This piece is the fixed jaw and upper arm of bypass loppers for 5 to 30 mm green branches; 50,000 are needed a year. From the blade pivot, x toward the handle and y up, 8.88 mm bolts pass at (0, 0) and (-8, -35), the blade slides flat on the front face with its sharp edge ending at (-25, -17), a link in this piece's own plane rises to y = -8 below the arm, and a 6 mm rivet at (88, -6) holds a buffer bracket whose 21 mm shelf, bent at 4.6 mm inside radius and tilted 8°, needs backing 14 mm below the rivet. The handle starts at (105, 4): from 8 mm behind that its tube offers two grooves, 20.2 mm across and 4.7 mm wide, with 5 mm cross pins at 27 and 85 mm, and it carries 250 N sideways at 617 mm while sap and rain get everywhere.

One plate from jaw to tang avoids a joint in the bent arm. I blank it from 4.76 mm C45 strip, harden it to 44 HRC, grind the blade's face to leave 4.5 mm, and zinc plate it. At this hardness hydrogen from the plating bath can crack the arm under load, so I bake it at 200 °C for 16 hours, starting within 4 hours of plating. The tang is 20 mm wide, so where the tube starts it sees 250 × 609 / 300 = 507 MPa; a 15 mm radius blends it into its 24 mm root. Its pin holes lie on the centreline, where bending stress is least.

The throat stands at x = -25, over the end of the sharp edge, so a twig isn't caught by a blunt heel. The tip turns up to keep branches in. Beside a land about 7 mm wide at mid-seat, a milled relief 1.2 mm deep gives sap room. The arm's lower edge runs at y = -7, 1 mm clear of the link. A lug reaches down to back the bracket's shelf, and a 4 mm chamfer on its rear edge clears the bend.

CAD program (CadQuery, mm):

```python
"""Hook."""

from math import cos, radians, sin
import cadquery as cq


def polar(length, angle, start=(0, 0)):
    return start[0] + length * cos(radians(angle)), start[1] + length * sin(radians(angle))


A = (0, 0)
B = (-8, -35)
PLATE = 4.5
PIVOT = 9
BUMPER_AT, BUMPER_TILT = (88, -6), -8
BRACKET_W = 21
SHELF_DROP = 14
LUG_CHAMFER = 4  # clears the bracket's bend, so that the hook's lug backs the shelf and keeps it square
BRACKET_RIVET = 6
BRACKET_HOLE = BRACKET_RIVET + 0.1
LUG = [polar(side * BRACKET_W / 2, BUMPER_TILT, polar(SHELF_DROP, BUMPER_TILT - 90, BUMPER_AT)) for side in (-1, 1)]
UPPER_AT = (105, 4)
TANG_L, TANG_W, ROOT_W, ROOT_L, ROOT_R = 93, 20, 24, 4, 15  # the root blends into the tang before the handle's tube starts
HOOK_BACK = [(-3, 17.5, 16)]
HOOK_SEAT = [(-25, 7, 10), (-25, -12, 6), (-70.5, -30, 44), (-91, 9, 3)]  # its throat covers the blade's blunt heel
HOOK_BELLY = [(-102, 8.5, 3), (-87, -36.5, 66), (4, -47, 12), (6, -21, 12), (28, -7, 20), (75.5, -7, 6),
              (*LUG[0], 2.5), (*LUG[1], 2.5), (98, -11, 5)]
RELIEF = [(-100, -16, 0), (-88, -9, 7), (-67, -26, 50), (-27, -25, 12), (-15, -50, 0), (-100, -50, 0)]
RELIEF_DEPTH, RELIEF_R = 1.2, 2.286
ROLL_D = 5
TANG_PINS = (27, 85)


def rounded(corners):
    """A face with these corners, each rounded to its radius."""
    points = [c[:2] for c in corners]
    face = cq.Sketch().polygon(points + points[:1])
    for x, y, radius in corners:
        if radius:
            face = face.reset().vertices(cq.NearestToPointSelector((x, y, 0))).fillet(radius)
    return face.reset()


def tang(x, y):
    half = [(0, ROOT_W / 2, 0), (ROOT_L, TANG_W / 2, ROOT_R), (TANG_L, TANG_W / 2, 4)]
    return [(x + u, y - v, r) for u, v, r in half] + [(x + u, y + v, r) for u, v, r in half[::-1]]


def hook_outline():
    return rounded(HOOK_BACK + HOOK_SEAT + HOOK_BELLY + tang(*UPPER_AT))


# gives sap room beside the land on which the blade slides
relief = (
    cq.Workplane("XY", origin=(0, 0, PLATE - RELIEF_DEPTH))
    .placeSketch(rounded(RELIEF))
    .extrude(PLATE)
    .faces("<Z")
    .edges()
    .fillet(RELIEF_R)
)

lug_chamfer = (
    cq.Workplane(cq.Plane(
        origin=(*LUG[0], 0),
        xDir=(*polar(1, BUMPER_TILT + 90), 0),
        normal=(*polar(1, BUMPER_TILT), 0),
    ))
    .polyline([(-LUG_CHAMFER, 0), (LUG_CHAMFER, 0), (-LUG_CHAMFER, 2 * LUG_CHAMFER)])
    .close()
    .extrude(BRACKET_W + LUG_CHAMFER, both=True)
)

hook = (
    cq.Workplane("XY")
    .placeSketch(hook_outline())
    .extrude(PLATE)
    .cut(relief)
    .pushPoints([A, B])
    .circle(PIVOT / 2)
    .cutThruAll()
    .pushPoints([BUMPER_AT])
    .circle(BRACKET_HOLE / 2)
    .cutThruAll()
    .pushPoints([(UPPER_AT[0] + x, UPPER_AT[1]) for x in TANG_PINS])
    .circle(ROLL_D / 2)
    .cutThruAll()
    .cut(lug_chamfer)
)

result = hook
```
